Inside a caulking gun, this part grips the push rod on each squeeze and lets go on the return. Take the rod's axis as datum.

The rod is a cold-drawn 6 mm hexagon in C45, flats at top and bottom, 6.93 mm across its side corners. A 5 mm pin pushes the part forward from behind, 14.3 to 17.3 mm under the axis, with up to 1,200 N. The pin sits between two trigger cheeks 12 mm apart, which rise to about 9 mm under the axis. A spring of 13 mm outside diameter pushes back on the front face. At rest, a body step from 5.7 mm above the axis upward backs the part.

The body's window reaches from 21.5 mm under the axis to 14.3 mm above. The grip must hold at a friction of 0.12 and must not let the rod turn. Damp use; 200,000 a year.

A plate that tilts and bites needs no other parts, so I use 3 mm C45, blanked, hardened to stay sharp against the softer rod, and zinc plated. Plating drives hydrogen into hardened steel, which could then crack under the pin's load, so the plates are baked at about 200 °C within four hours of plating.

The hole is 6.2 mm high. Tilted 3.6 degrees, its edges touch the flats sqrt(6.2² + 3² - 6²) = 3.4 mm apart along the rod. With the pin at its highest, the friction needed is 3.4 / (2 x 14.3) = 0.12, just enough. A 4 mm plate would need 0.15 and slip.

The hole is 7.6 mm wide, clear of the side corners, so the slanting flats cannot wedge and burst it. Its flat top and bottom keep the rod from turning. Shaving the hole before hardening leaves both biting edges square.

The upper part is 22 mm wide, for strength beside the hole. It ends 7 mm under the axis, above the cheeks. An 11 mm tail goes down between them to 20.5 mm, past the pin's lowest contact. The top, 9 mm above the axis, rests on the body's step.

CAD program (FreeCAD, mm):

```python
"""Drive plate."""

import FreeCAD as App
import Part
from FreeCAD import Vector

ROD_AF = 6
PLATE_HOLE_W = 7.6
PLATE_HOLE_R = 2
DRIVE_HOLE_H = 6.2
DRIVE_T, DRIVE_TOP = 3, 9
DRIVE_W, DRIVE_H, DRIVE_R, DRIVE_TAIL_W, DRIVE_TAIL = 22, 16, 7, 11, 20.5  # its shoulders pass over the trigger's cheeks


def upright_edges(shape):
    return [e for e in shape.Edges if e.BoundBox.ZLength > DRIVE_T / 2]


tail = Part.makeBox(DRIVE_TAIL_W, DRIVE_TAIL, DRIVE_T, Vector(-DRIVE_TAIL_W / 2, -DRIVE_TAIL, 0))

hole = Part.makeBox(
    PLATE_HOLE_W, DRIVE_HOLE_H, DRIVE_T, Vector(-PLATE_HOLE_W / 2, -DRIVE_HOLE_H / 2, 0)
)
hole = hole.makeFillet(PLATE_HOLE_R, upright_edges(hole))

plate = Part.makeBox(DRIVE_W, DRIVE_H, DRIVE_T, Vector(-DRIVE_W / 2, DRIVE_TOP - DRIVE_H, 0))
plate = plate.makeFillet(DRIVE_R, upright_edges(plate))
plate = plate.fuse(tail).removeSplitter()
tail_edges = [e for e in upright_edges(plate) if e.CenterOfMass.y < -ROD_AF]
plate = plate.makeFillet(DRIVE_T / 2, tail_edges)
plate = plate.cut(hole)

result = plate
Part.show(result)
```
